Design the lug that hangs a rocking front axle under a robot's deck. Two lugs hold one pin, one on either side of the axle.

- Datum: the pin's axis. The deck's flat underside lies 64.5 mm above it.
- Deck: 12 mm plate, with two countersunk M10 x 25 screws from above, 30 mm either side of the pin.
- Pin: 15.96 mm in diameter, fixed endways by a head and a circlip outside the two lugs.
- Axle: its bush flanges end 33 mm from the axle's middle. The pin has 20 mm for each lug, from 33.2 to 53.2 mm.
- A sensor on the axle starts 51 mm to one side of the pin.
- Motion: 2 degrees each way.
- Load per lug: 3 kN upward, and 1.2 kN along the pin in a hard start.
- Dusty indoor floors; 200 a year.

The lug carries a short upward load, but the push along the pin tries to bend it off the deck. That sets its foot.

I mill it from 20 mm thick S235 and zinc plate it. The foot is 90 mm wide, which leaves 6 mm to the sensor. The sideways moment is 1.2 kN x 64.5 mm = 77 N m. Over half the 20 mm thickness it pulls 7.7 kN, or 3.9 kN per M10 screw. The threads are 16 mm deep, and the screws enter them by 13 mm.

The sides taper toward the pin, where less width is needed. At least 10 mm of steel remains round the reamed 16 mm hole. Bearing pressure is 3,000 / (16 x 20) = 9 MPa. The pin is free to turn in the lug, but it rocks by only 2 degrees at this low pressure, so the lug needs no bush.

CAD program (CadQuery, mm):

```python
"""Pivot lug. Its origin lies on the pivot; z along the pin, y up."""

from math import radians, tan
import cadquery as cq

DECK_T = 12
DECK_Z = 258
UNDER_Z = DECK_Z - DECK_T
WHEEL_R = 101.5
AXLE_H = 40
PIVOT_Z = 80
AXLE_GAP = UNDER_Z - WHEEL_R - PIVOT_Z - AXLE_H / 2
PIVOT_D = 16
LUG_T = 20
PITCH = {3: 0.5, 4: 0.7, 5: 0.8, 6: 1, 8: 1.25, 10: 1.5, 12: 1.5}
CORE = {3: 2.5, 4: 3.3, 5: 4.2, 6: 5, 8: 6.8, 10: 8.5, 12: 10.5}


def blind(d, depth):
    """A drilled hole that ends in the drill's point."""
    tip = d / 2 * tan(radians(31))
    return (
        cq.Workplane("XY")
        .polyline([(0, 0), (d / 2, 0), (d / 2, -depth), (0, -depth - tip)])
        .close()
        .revolve(360, (0, 0, 0), (0, 1, 0))
    )


def tapped(m, depth):
    """A blind thread, drilled three pitches deeper."""
    thread = cq.Workplane("XZ").circle(m / 2).extrude(depth)
    return thread.union(blind(CORE[m], depth + 3 * PITCH[m]))


top = AXLE_GAP + AXLE_H / 2
lug = (
    cq.Workplane("XY")
    .polyline([(-45, top), (-45, top - 28), (-16, -18), (16, -18), (45, top - 28), (45, top)])
    .close()
    .extrude(LUG_T / 2, both=True)
    .edges("|Z").edges(">>Y[-2]").fillet(6)
    .edges("|Z").edges("<Y").fillet(14)
)
lug = lug.cut(cq.Workplane("XY").circle(PIVOT_D / 2).extrude(LUG_T / 2, both=True))
for x in (-30, 30):
    lug = lug.cut(tapped(10, 16).translate((x, top, 0)))

result = lug
```
